- Small gear of a stepped planet in a wheel hub's reduction; three share the load.
- Datum: the end that sits in the larger planet gear, z = 0.
- Larger gear: fixed on this one from z = 0 to 5.5, and must not turn on it.
- Ring gear: 81 internal teeth, module 1.5, 20°, from z = 6.5 to 16.5. The ratio needs 18 teeth here.
- Bearing: needle cage 12 x 15 x 17 running directly in the bore, on a fixed 12 mm pin. Length between its end stops: 17.7 mm.
- Peak load: 1.58 kN at the teeth, 21 N m between the two gears.
- Slides into mesh blind at assembly. Runs in grease.
- 1,200 a year.

Needles run straight in the bore, so the gear must be as hard as a bearing race: 16MnCr5, case-hardened, with the 15 mm bore ground afterwards. Under the tooth roots 4.1 mm of steel remain.

The peak load on 10 mm of mesh gives 1,580 / (10 x 1.5 x 0.308) = 342 MPa of root bending, which a case-hardened tooth carries.

The teeth are hobbed over the whole 17.3 mm length. For the first 5.5 mm the blank is turned down from 30 to 28 mm, and those lower teeth serve as the spline for the larger gear. One cut therefore makes drive and spline in line with each other, and the 1 mm step is the shoulder that the larger gear stops against. The teeth are cut 0.1 mm thin for backlash, so they have that much play in the larger gear's broached spline. Retaining compound fills it, and holds the gear against the shoulder. At the far end the tips have a 1.2 mm chamfer, which leads them into the ring.

CAD program (CadQuery, mm):

```python
"""Planet pinion."""

from math import acos, cos, degrees, pi, radians, sin, tan
import cadquery as cq


def polar(r, angle):
    return r * cos(radians(angle)), r * sin(radians(angle))


MODULE = 1.5
PINION_TEETH = 18
BACKLASH = 0.1
PLANET_Z, PLANET_W, PLANET_RECESS = 122, 8, (29, 2.5)
TOOTH_END = 1.2
PINION_Z, PINION_SPLINE, PINION_FLOAT = PLANET_Z + PLANET_RECESS[1], 28, 0.2  # the pinion's teeth, turned down, are the planet's spline
NEEDLES = (12, 15, 17)  # needle cage K 12 x 15 x 17
CARRIER_Z = 142
PINION_W = CARRIER_Z - PINION_FLOAT - PINION_Z
SPLINE_W = PLANET_W - PLANET_RECESS[1]


def tip_radius(teeth, module=MODULE):
    return module * (teeth / 2 + 1)


def gear_flanks(teeth, root, tip, thinner, module=MODULE):
    """For each tooth of a 20 degree involute gear, its flanks as points (x, y) from the root over the tip and back; the first tooth points along x."""
    base, involute = module * teeth / 2 * cos(radians(20)), lambda a: tan(a) - a
    half = lambda r: degrees(pi / 2 / teeth - thinner / module / teeth + involute(radians(20)) - involute(acos(min(base / r, 1))))
    radii = [root, base, (base + tip) / 2, tip]
    return [[[polar(r, 360 * k / teeth + side * half(r)) for r in radii[::-side]] for side in (-1, 1)] for k in range(teeth)]


def spur_gear(teeth, width, thinner=BACKLASH, module=MODULE, proud=0.05):
    flanks = gear_flanks(teeth, module * (teeth / 2 - 1.25), tip_radius(teeth, module) + proud, thinner, module)
    outline = cq.Workplane("XY").moveTo(*flanks[0][0][0])
    for k, (rise, fall) in enumerate(flanks):
        if k > 0:
            outline = outline.lineTo(*rise[0])
        outline = (
            outline.lineTo(*rise[1])
            .threePointArc(rise[2], rise[3])
            .lineTo(*fall[0])
            .threePointArc(fall[1], fall[2])
            .lineTo(*fall[3])
        )
    return outline.close().extrude(width)


blank = (
    cq.Workplane("XY")
    .circle(PINION_SPLINE / 2)
    .extrude(SPLINE_W)
    .faces("<Z").edges().chamfer(0.5)
    .faces(">Z").workplane()
    .circle(tip_radius(PINION_TEETH))
    .extrude(PINION_W - SPLINE_W)
    .faces(">Z").edges().chamfer(TOOTH_END)
    .faces(">Z").workplane()
    .hole(NEEDLES[1])
    .edges(cq.selectors.RadiusNthSelector(0)).chamfer(0.3)
)

result = blank.intersect(spur_gear(PINION_TEETH, PINION_W))
```
